- The body of a refrigerator door, 297 mm wide and 841 high, that holds a glass front and is filled with foam.
- Datum: lower front corner on the hinge side; x across, y back from the glass's face, z up.
- Glass 287.6 × 835.6 × 3.2 mm, starting at x 6.2, z 2.7, bonded elastically. An inner liner closes the back at y 55.8.
- Hinge axis at x 15, y 29. At each end a bush block 22 × 34.8 mm, 18 deep, starts at y 6.2.
- Above the lower bush, a closer 14 mm in diameter and 64 long with a 9 mm square nose needs holding against 1.5 N m.
- A touch display, 44 × 60 mm, sits behind the glass at x 49, z 255. Its cable enters along the upper hinge axis.
- The hand pulls at the lower edge.
- Door and food weigh 170 N.
- 60,000 a year.

Everything on this door has to be located from one piece, so the frame is a single ABS moulding.

A 3 mm web carries the glass; the side walls are about 3 mm and the ends 2.5 mm. The glass has 1.2 mm of room all round, because ABS moves more with temperature. Sixteen 50 mm holes in the web let the foam reach and bond the glass. A hollow post in the middle props the liner.

Each end has a socket for its bush. The lower one has a 9.2 mm square hole through a 3 mm floor for the closer's nose; a 5 mm hole in the upper one passes the cable. A groove 140 mm wide and 16 mm deep under the door takes the fingers. Sockets and groove open up and down, across the mould's pull, so two slides form them.

The display has its own pocket with two screw bosses, walled off from the foam but for a slot for its cable and the bosses' pilot holes, which break through the pocket's floor by 0.8 mm. The display's screws, driven before the foaming, plug those holes. The slot, 20 × 6 mm, would let foam into the pocket, so it is taped shut round the cable before the door is foamed, from behind, where the foam presses the tape on. So is the 5 mm hole in the upper socket, from inside the frame, or foam would get into the bore of the bush.

CAD program (CadQuery, mm):

```python
"""Left door frame. The origin lies in the middle of the cabinet's face, level with the door's lower edge; the brief's datum is at (-325, -69, 0)."""

from math import radians, tan
import cadquery as cq

X, Y, Z = cq.Vector(1, 0, 0), cq.Vector(0, 1, 0), cq.Vector(0, 0, 1)
WALL = 2.5
SMALL_PILOT = 2.2
HALF = 325
SPLIT, DOOR_GAP, RIM, THIN_RIM = -25, 6, 4.5, 1.5
FACE, REAR, GLASS_T, FRAME_T, PANEL = -69, -12, 3.2, 3, 1.2
DOOR_H = 841
WEB, FRAME_BACK = FACE + GLASS_T + FRAME_T, REAR - PANEL - 0.2  # the back of the web that carries the glass, and of the frame
DISPLAY_AT = (-276, 255)
DISPLAY = (44, 60)
DISPLAY_HOLES = ((-15, -23), (15, 23))
PULL, PULL_X = (140, 20, 16), SPLIT - 100  # finger groove under the door
PIVOT_X = 310
PIVOT_Y = -40
SOCKET_W = 22
SOCKET_BACK = 12
SOCKET_DEEP = 18
CLOSER_NOSE = 9
DISPLAY_SOCKET = (0, 22)
PAD_PITCH = 3.6


def span(middle, size):
    return middle - size / 2, middle + size / 2


def tub(xs, ys, zs, way, r=0, draft=1, grow=0):
    """A drafted block that narrows along way, with corners r; grow offsets all faces but its base."""
    size = cq.Vector(*(max(s) - min(s) for s in (xs, ys, zs)))
    middle = cq.Vector(*(sum(s) / 2 for s in (xs, ys, zs)))
    length = abs(size.dot(way))
    plane = cq.Plane(origin=middle - way * (length / 2), xDir=X, normal=way)
    base = cq.Sketch().rect(size.x + 2 * grow, abs(size.dot(plane.yDir)) + 2 * grow)
    if r:
        base = base.vertices().fillet(r + grow)
    return cq.Workplane(plane).placeSketch(base).extrude(length + grow, taper=draft)


def peg(point, d, way, length, draft=1):
    return cq.Workplane(obj=cq.Solid.makeCone(d / 2, d / 2 - length * tan(radians(draft)), length, cq.Vector(*point), way))


x0, x1, h = -HALF, SPLIT - DOOR_GAP / 2, DOOR_H
left, right = RIM, THIN_RIM

# The foot of the hollow post that props the inner liner and takes the sprue.
post = ((x0 + x1) / 2, FACE + GLASS_T, h / 2)

DISPLAY_POCKET = (span(DISPLAY_AT[0], DISPLAY[0] + 10), (WEB - FRAME_T, WEB + 9), span(DISPLAY_AT[1], DISPLAY[1] + 10), Y, 5)

# the inside of a frame
room = (
    tub((x0 + FRAME_T, x1 - FRAME_T), (WEB, REAR - PANEL), (WALL, h - WALL), -Y, 2, 0.6)
    .cut(peg(post, 18, Y, REAR - PANEL - FACE - GLASS_T, 2))
)
for z in (0, h):
    room = room.cut(tub(span(-PIVOT_X, SOCKET_W + 6), (WEB, PIVOT_Y + SOCKET_BACK + 3), span(z, 2 * SOCKET_DEEP + 6), Y, 4, 0.6))
room = (
    room
    .cut(tub(span(PULL_X, PULL[0] + 6), (WEB, WEB + PULL[1] + 3), span(0, 2 * PULL[2] + 6), Y, 4, 0.6))
    .cut(tub(*DISPLAY_POCKET))
)

frame = (
    cq.Workplane("XY")
    .polyline([(x0, FRAME_BACK), (x0 + 0.6, FACE), (x1 - 0.6, FACE), (x1, FRAME_BACK)])
    .close()
    .extrude(h)
    .faces("<Y").edges("<X").fillet(2.5)
    .cut(room)
    .cut(tub((x0 + left + 0.5, x1 - right - 0.5), (FACE, FACE + GLASS_T), (THIN_RIM, h - THIN_RIM), Y, draft=2))
)

# Where the foam passes the frame's web and bonds the glass.
across, up = 2 * int((x1 - x0 - 60) / 180), 2 * int(h / 190)
openings = (
    cq.Workplane("XZ", origin=((x0 + x1) / 2, WEB, h / 2))
    .rarray(90, 90, across, up)
    .circle(50 / 2)
    .extrude(FRAME_T)
)
frame = frame.cut(openings).cut(peg(post, 18 - 2 * FRAME_T, Y, FRAME_BACK - WEB, 2))

# the pivot sockets, the door grip and the square hole that keeps the closer from turning
socket = (span(-PIVOT_X, SOCKET_W), (WEB, PIVOT_Y + SOCKET_BACK))
closer_nose = (
    cq.Workplane("XY", origin=(-PIVOT_X, PIVOT_Y, SOCKET_DEEP))
    .rect(CLOSER_NOSE + 0.2, CLOSER_NOSE + 0.2)
    .extrude(3)
)
frame = (
    frame
    .cut(tub(*socket, (0, SOCKET_DEEP), Z, 3, 0.6))
    .cut(tub(*socket, (h - SOCKET_DEEP, h), -Z, 3, 0.6))
    .cut(tub(span(PULL_X, PULL[0]), (WEB, WEB + PULL[1]), (0, PULL[2]), Z, 3))
    .cut(closer_nose)
)

# the display's pocket and the way for its cable; the slot and the 5 mm hole are taped shut round it before foaming
bosses = cq.Workplane("XZ", origin=(DISPLAY_AT[0], WEB + 1.8, DISPLAY_AT[1])).pushPoints(DISPLAY_HOLES)
frame = (
    frame
    .cut(tub(*DISPLAY_POCKET, grow=-FRAME_T))
    .union(bosses.circle(6 / 2).extrude(-5, combine=False))
    .cut(bosses.circle(SMALL_PILOT / 2).extrude(-8, combine=False))
    .cut(tub(span(DISPLAY_AT[0], 5 * PAD_PITCH + 2), (WEB, WEB + 10), span(DISPLAY_AT[1] + DISPLAY_SOCKET[1], 6), Y, 2))
    .cut(cq.Workplane("XY", origin=(-PIVOT_X, PIVOT_Y, h - SOCKET_DEEP)).circle(5 / 2).extrude(-4))
)

result = frame
```
